If a robot's elbow overruns, a lug on the forearm must hit something solid on the lower arm. This part provides it, 205 mm from the elbow's axis, carrying a bought polyurethane sleeve, 50 bore, 70 outside and 40 long. The lower arm is ductile iron, with a machined face as datum. A 45 H7 socket goes 51 mm into it and has an M10 thread in its floor. The lug meets the sleeve from 3 mm above the face outward. The elbow drive's peak of 7,600 N·m puts 37 kN on it from either side. Other parts of the forearm sweep past 47 mm above the face. One per robot, 300 a year.

The 37 kN acts about 21.5 mm above the face, so the root sees roughly 800 N·m. On a 45 mm root with an 11 mm hole that is about 90 MPa, comfortable for C45 without heat treatment.

The iron socket is the harder case. The root goes 50 mm in, and the edge pressure is then about 110 MPa; a shorter root would raise it quickly. I grind the root so it fits the socket closely and doesn't rock.

Above the face the body is 51 mm, which stretches the sleeve by 1 mm and grips it, and its shoulder rests on the machined face. A 54 mm head, 4 thick, stops the sleeve creeping off. The total height of 44 leaves 3 mm under the passing forearm. A long M10 screw through the middle holds the pin down, its head sunk 11 mm so that nothing projects.

The part in CadQuery (millimetres):

```python
"""Elbow stop pin."""

import cadquery as cq

LEAD_IN = 0.8
SLIP = 0.04
CLEAR = {3: 3.4, 4: 4.5, 5: 5.5, 6: 6.6, 8: 9, 10: 11, 12: 13.5, 16: 18, 20: 22}
SINK = {5: 9.5, 6: 11, 8: 14, 10: 17.5, 12: 19.5}
J3_STOP_D = 45
J3_STOP_GRIP = 50
J3_STOP_SLEEVE = (50, 70, 40)
J3_STOP_SCREW_Z = 33
J3_STOP_STEPS = [(J3_STOP_D - SLIP, 0), (J3_STOP_SLEEVE[0] + 1, J3_STOP_SLEEVE[2]), (J3_STOP_SLEEVE[0] + 4, J3_STOP_SLEEVE[2] + 4)]

(grip_d, grip_end), (sleeve_d, sleeve_end), (head_d, head_end) = J3_STOP_STEPS

grip = (
    cq.Workplane("XY", origin=(0, 0, -J3_STOP_GRIP))
    .circle(grip_d / 2)
    .extrude(grip_end + J3_STOP_GRIP)
    .faces("<Z")
    .chamfer(LEAD_IN)
)
sleeve = (
    cq.Workplane("XY", origin=(0, 0, grip_end))
    .circle(sleeve_d / 2)
    .extrude(sleeve_end - grip_end)
    .faces("<Z")
    .chamfer(LEAD_IN)
)
head = (
    cq.Workplane("XY", origin=(0, 0, sleeve_end))
    .circle(head_d / 2)
    .extrude(head_end - sleeve_end)
    .faces("<Z or >Z")
    .chamfer(LEAD_IN)
)

# Clearance hole right through, counterbored from the top down to the screw's seat
pin = (
    grip.union(sleeve)
    .union(head)
    .faces(">Z")
    .workplane(origin=(0, 0, head_end))
    .cboreHole(CLEAR[10], SINK[10], head_end - J3_STOP_SCREW_Z)
)

result = pin
```
